Nitrogen enters a printing chamber through its rear wall, and this part must turn it down towards the resin tray, whose rim lies 99 mm below. The gas arrives at up to 1 bar from a fitting with a G1/8 thread 5.5 mm long, which comes through an 18 mm hole in the wall.

Measure from the fitting's axis at the wall's front face. Two M3 screws from behind, 10 mm to each side and 10 below, reach 4.1 mm past that face. A trim strip stands 38.5 mm to one side, an air vent begins 60 mm below, and the build plate passes 77 mm in front of the wall. The tray's back edge stands 21 mm in front of the wall. The hole in the wall must end up covered. Air is at 60 °C, with resin vapour. Quantity: 300 a year.

Gas comes in level and must leave downward, so two straight drillings that meet are enough. The G1/8 port enters from the back, 7 mm deep for a 5.5 mm thread. A 7 mm hole rises from below to meet it. No plug is needed.

This hole leans 20° forward on its way down. Its mouth lies 14 mm in front of the wall and 83 mm above the tray's rim, so by the rim it has gone 30 mm further forward, and aims 23 mm inside the tray's back edge. An upright hole 9 mm in front of the wall would point into the gap there, 12 mm behind the tray.

Round these holes stands half a cone, 36 mm high. Its radius grows from 5 mm at the top to 18 at the mouth, so it stands out 20 mm there, where the outlet needs the metal. That leaves 2 mm in front of the hole.

A flange 54 x 56 and 2 mm thick covers the hole in the wall. It alone is too thin for threads, so the M3 holes run 5 mm deep into the hood behind which they lie.

I mill it in one piece from 6061 and powder coat it.

CAD program (build123d, mm):

```python
"""Gas nozzle. A hood that turns the purge gas down and forward, into the tray."""

from build123d import *

FRONT = (0, -1, 0)
UP = (0, 0, 1)
SIDES = (-1, 1)


def pair(x, *rows):
    """Places at -x and +x in each row."""
    return [(s * x, v) for v in rows for s in SIDES]


PITCH = {3: 0.5, 4: 0.7, 5: 0.8, 6: 1, 8: 1.25, 10: 1.5}
G18 = 9.73
PORT_W = 54
PORT_H = 56
PORT_T = 2
HOOD_D0, HOOD_D1, HOOD_Z, HOOD_L = 36, 10, -16, 36
OUTLET, OUTLET_LEAN = Vector(0, -14, HOOD_Z), 20  # middle of its mouth, and degrees forward on its way down
NOZZLE_SCREWS = pair(10, -10)


def facing(points, way):
    return Locations(*[Plane(p, z_dir=way) for p in points])


def rod(points, way, d, length, mode=Mode.ADD):
    with facing(points, way):
        Cylinder(d / 2, length, align=(Align.CENTER, Align.CENTER, Align.MIN), mode=mode)


def cone(points, way, d0, d1, length, mode=Mode.ADD):
    with facing(points, way):
        Cone(d0 / 2, d1 / 2, length, align=(Align.CENTER, Align.CENTER, Align.MIN), mode=mode)


def drill(points, way, d, depth):
    rod(points, way, d, depth, Mode.SUBTRACT)


def tap(points, way, d, depth):
    """A blind thread; the drill goes three pitches deeper."""
    drill(points, way, d, depth)
    drill(points, way, d - PITCH[d], depth + 3 * PITCH[d])


def gas_port(points, way, depth):
    """G1/8."""
    drill(points, way, G18, depth)
    drill(points, way, 8.8, depth + 2.5)


def on_y(y, places):
    return [(x, y, z) for x, z in places]


def front(y):
    """The sketch plane at y, with the axes x and z."""
    return Plane.XZ.offset(-y)


def port_plate():
    with BuildSketch(front(0)) as outline:
        RectangleRounded(PORT_W, PORT_H, 8)
    extrude(outline.sketch, PORT_T, FRONT)


with BuildPart() as nozzle:
    cone([(0, -PORT_T, HOOD_Z)], UP, HOOD_D0, HOOD_D1, HOOD_L)
    split(bisect_by=front(-PORT_T), keep=Keep.TOP)
    port_plate()
    gas_port([(0, 0, 0)], FRONT, 7)
    rise = Vector(UP).rotate(Axis.X, -OUTLET_LEAN)
    drill([OUTLET - rise * 2], rise, 7, 19)  # starts 2 below the mouth, to open it all round
    tap(on_y(0, NOZZLE_SCREWS), FRONT, 3, 5)

result = nozzle.part
```
